A gearmotor rides on the end of a conveyor's shaft, and one rubber buffer stops it from turning. This part ties that buffer to the frame.

- Datum: the shaft's axis, seen from its end. The buffer's M10 stud is 55 mm to one side and 150 mm below, parallel to the shaft. It sticks out 28 mm and takes a lock nut 11.4 mm high.
- On six conveyors the support is a 50.8 mm square upright, centred under the shaft. Its face is 9.6 mm behind the buffer's end.
- On the seventh it is a post's flat face, square to the other, 65 mm from the shaft on the side away from the stud.
- The buffer is 50 mm long. Peak torque is 140 N·m, either way.
- One design must serve all seven places. Need: 70 a year.

The stud is 160 mm from the shaft, so 140 N·m pushes it with about 880 N. One flat bar can serve both supports: on an upright it lies against the face, and on the post it butts with its end.

The post sets the length. From the stud to its face is 55 + 65 = 120 mm, and 30 mm lie beyond the hole. The 9.6 mm gap sets the thickness at 9.53 mm, which leaves 18 mm of stud for the nut.

The post is also the harder case, since only the bar's end is welded there. On either support the push acts across the length of the buffer and bends the bar. 820 N x 55 mm over a section of 60 x 9.53 mm gives about 50 MPa, which S235 takes easily. It is laser-cut with one 11 mm hole and welded on.

CAD program (CadQuery, mm):

```python
"""Torque tab.

The origin is the middle of the stud's hole, on the face away from the buffer.
The shaft's axis lies 55 mm from it toward -x, and 150 mm higher.
"""

import cadquery as cq


def pair(dx, x=0, y=0):
    return [(x + i * dx / 2, y) for i in SIDES]


SIDES = (-1, 1)
T10 = 9.53
T16 = 15.88
TUBE_150 = {"type": "box", "w": 152.4, "h": 152.4, "wall": 6.35, "r": 12}
CLEAR = {5: 5.5, 6: 6.6, 8: 9, 10: 11, 12: 13.5, 14: 15.5, 16: 18}  # clearance holes by thread
BEAM = TUBE_150["w"]
PILLOW_H = 49.2
ON_POST = BEAM / 2 + T16 + PILLOW_H  # a shaft whose bearings sit on a post's face
TORQUE_PINS = pair(110, y=-150)  # beside and below the shaft
TAB_L = ON_POST - BEAM / 2 + TORQUE_PINS[1][0]
outline = [(-TAB_L, -30), (30, -30), (30, 30), (-TAB_L, 30)]
thickness = T10
holes = {CLEAR[10]: [(0, 0)]}
corner = 5

flat = cq.Workplane("XY").polyline(outline).close().extrude(thickness).edges("|Z").fillet(corner)
for d, centres in holes.items():
    flat = flat.cut(cq.Workplane("XY").pushPoints(centres).circle(d / 2).extrude(thickness))

result = flat
```
